A machine slide is driven along a straight-toothed rack, module 3 and 20 degrees, by a pinion on the end of a gearbox shaft. One turn must move the slide 226 mm. Taking the shaft's shoulder as zero, the seat is 40.05 mm across (40 s6, so 40.043 to 40.059 mm) and 34 mm long, with a key 12 mm wide standing 3 mm out. The rack's middle lies at 24 mm. A washer 52 mm across and 6 mm thick is bolted to the shaft's end and must not stand out past the pinion. The hole for its M16 bolt runs under the whole seat.

The torque is 58 Nm continuous and 236 Nm at peak, reversing, among swarf and coolant. The shop cannot finish teeth after hardening. Make 400 a year.

A travel of 226 mm at module 3 needs 24 teeth, on a 72 mm pitch circle. The peak force is 236 / 0.036 = 6.5 kN. Over 32 mm of tooth width that gives about 800 MPa of contact stress, so the pinion is 16MnCr5, hobbed and case hardened. The teeth are cut 0.1 mm thin; the bore is ground to 40 H6 afterwards.

The teeth run from 8 to 40 mm, centred on the rack. A 60 mm hub fills the first 8 mm. At the far end a 53 mm recess, 6 mm deep, takes the washer and leaves 5.75 mm under the tooth roots.

Reversing torque would hammer a loose key, so the pinion is shrunk on. The smallest seat in the largest bore, 40.043 in 40.016 mm, still has 0.027 mm of interference. With the shaft reckoned as a tube of 17 mm bore, that presses with about 38 MPa on the 32.4 mm between the bore's chamfers: 38 × 3,700 mm² × 0.1 × 20 mm = 281 Nm, against the peak of 236 Nm. The keyway clocks the pinion and keeps the key in reserve, with about 6 mm of metal between its corners and the hub's outside.

The model, in build123d:

```python
"""Pinion."""

import math
from build123d import *

LEAD_IN = 0.5


def stepped(start, runs, bore=False, edge=LEAD_IN):
    """The (r, z) line of a stepped shaft or bore from z = start. A run is (diameter, z of its end); edges that stand out are chamfered."""
    into = 1 if bore else -1
    points = []
    for k, (d, end) in enumerate(runs):
        r, begin = d / 2, runs[k - 1][1] if k else start
        cuts = [min(edge, 0.5 * into * (runs[n][0] - d) / 2) if 0 <= n < len(runs) else edge for n in (k - 1, k + 1)]
        points += [(r + into * cuts[0], begin), (r, begin + cuts[0])] if cuts[0] > 0.2 else [(r, begin)]
        points += [(r, end - cuts[1]), (r + into * cuts[1], end)] if cuts[1] > 0.2 else [(r, end)]
    return points


KEY_DEPTHS = {5: (3, 2.3), 8: (4, 3.3), 10: (5, 3.3), 12: (5, 3.3)}  # in the shaft and in the hub
OUTPUT_D = 40
PINION_KEY = (12, 8, 28)
PINION_MODULE, PINION_TEETH, PINION_L, PINION_HUB, PINION_BACKLASH = 3, 24, 40, (60, 8), 0.1
PINION_TIP = PINION_MODULE * (PINION_TEETH + 2)
WASHER_D, WASHER_T, KEYWAY_R, PINION_R = 52, 6, 0.5, 0.8  # the washer seats on the shaft's end, flush with the pinion's recess
PINION_OUT = stepped(0, [PINION_HUB, (PINION_TIP, PINION_L)], edge=1.5)
PINION_IN = stepped(0, [(OUTPUT_D, PINION_L - WASHER_T), (WASHER_D + 1, PINION_L)], bore=True, edge=0.8)


def gear_outline(module, teeth, shift, backlash, tip, root, root_radius):
    """Involute teeth of 20 degrees between two diameters, the first on +x."""
    pressure = math.radians(20)
    base = module * teeth / 2 * math.cos(pressure)
    at_base = (math.pi / 2 + 2 * shift * math.tan(pressure) - backlash / module) / teeth + math.tan(pressure) - pressure

    def half(r):
        roll = math.acos(min(base / r, 1))
        return at_base - math.tan(roll) + roll

    def point(r, angle):
        return Vector(r * math.cos(angle), r * math.sin(angle))

    low, high, pitch = root / 2, tip / 2, 2 * math.pi / teeth
    foot = low + 0.8 * root_radius
    radii = [foot + (high - foot) * k / 5 for k in range(6)]
    spread = min(half(foot) + 0.8 * root_radius / low, 0.48 * pitch)
    edges = []
    for mid in (k * pitch for k in range(teeth)):
        for side in (-1, 1):
            flank = [point(r, mid + side * half(r)) for r in radii]
            edges.append(Edge.make_spline(flank))
            edges.append(Edge.make_tangent_arc(point(low, mid + side * spread), point(1, mid + side * (spread - math.pi / 2)), flank[0]))
        edges.append(Edge.make_three_point_arc(*(point(high, mid + side * half(high)) for side in (-1, 0, 1))))
        edges.append(Edge.make_three_point_arc(*(point(low, mid + a) for a in (spread, pitch / 2, pitch - spread))))
    return Face(Wire(edges))


def hobbed_outline(module, teeth, shift, backlash):
    pitch_d = module * (teeth + 2 * shift)
    return gear_outline(module, teeth, shift, backlash, pitch_d + 2 * module + 0.1, pitch_d - 2.5 * module, 0.5 * module)


def keyway(key, bore, radius=0.2):
    """A hub's keyway, toward +y."""
    with BuildSketch() as way:
        RectangleRounded(key[0], bore / 2 + KEY_DEPTHS[key[0]][1], radius, align=(Align.CENTER, Align.MIN))
    return way.sketch.face()


with BuildPart() as pinion:
    extrude(hobbed_outline(PINION_MODULE, PINION_TEETH, 0, PINION_BACKLASH), PINION_L, dir=(0, 0, 1))
    with BuildSketch(Plane.XZ) as blank:
        Polygon(*PINION_OUT, *PINION_IN[::-1], align=None)
        corners = [(PINION_HUB[0] / 2, PINION_HUB[1]), (WASHER_D / 2, PINION_L - WASHER_T)]
        fillet([blank.vertices().sort_by_distance(corner)[0] for corner in corners], PINION_R)
    revolve(axis=Axis.Z, mode=Mode.INTERSECT)
    extrude(keyway(PINION_KEY, OUTPUT_D, KEYWAY_R), PINION_L, dir=(0, 0, 1), mode=Mode.SUBTRACT)

result = pinion.part
```
